Two tension springs pull a circuit breaker's contacts open, and the fixed end of each needs an anchor on the outside of the mechanism's frame. The frame is 4.76 mm plate with an 8 mm hole, and the spring pulls square to the anchor in a plane 21.2 mm from the plate's outer face; its eye is bent from 2 mm wire and is 12 mm wide inside. The pull rises from about 60 N with the contacts open to about 130 N closed, the eye must not wander along the anchor under shock and engine vibration, and 2,000 anchors are needed a year.

What matters is to hold the eye in its plane, since a spring that pulls askew wears its hook. A neck 3 mm wide and 7 mm across has its middle 21.2 mm from the frame and takes the 2 mm wire with little room to wander. The end collar is 9 mm across, so the 12 mm eye still slips over it at assembly, and then the pull keeps the wire down in the neck.

The post is a cantilever, but a lightly loaded one. At the frame's face 130 N × 21.2 mm = 2,800 N mm bends the 8 mm spigot with 54 MPa. A press fit of 8.04 mm through the 4.76 mm plate carries that without a nut, and the 10 mm shank gives a shoulder to press against.

At this stress there is no call for alloy steel or hardening. Free-cutting steel suits a small part made 2,000 times a year: the shank is bright 10 mm bar as bought, and only the two ends are turned.

The part in CadQuery (millimetres):

```python
"""Opening post."""

import cadquery as cq

LINK_T = 4.76
PRESS = 0.04
MECH_X = 56
MECH_OUT = MECH_X + LINK_T
OPENING_X = 82

d = 10
reach = OPENING_X - MECH_OUT
neck = 7
lead = 0.4

result = (
    cq.Workplane("XY", origin=(0, 0, -LINK_T))
    .circle((d - 2 + PRESS) / 2)
    .extrude(LINK_T)
    .faces(">Z")
    .workplane()
    .circle(d / 2)
    .extrude(reach - 1.5)
    .faces(">Z")
    .workplane()
    .circle(neck / 2)
    .extrude(3)
    .faces(">Z")
    .workplane()
    .circle((neck + 2) / 2)
    .extrude(1.5)
    .faces("<Z or >Z")
    .edges()
    .chamfer(lead)
)
```
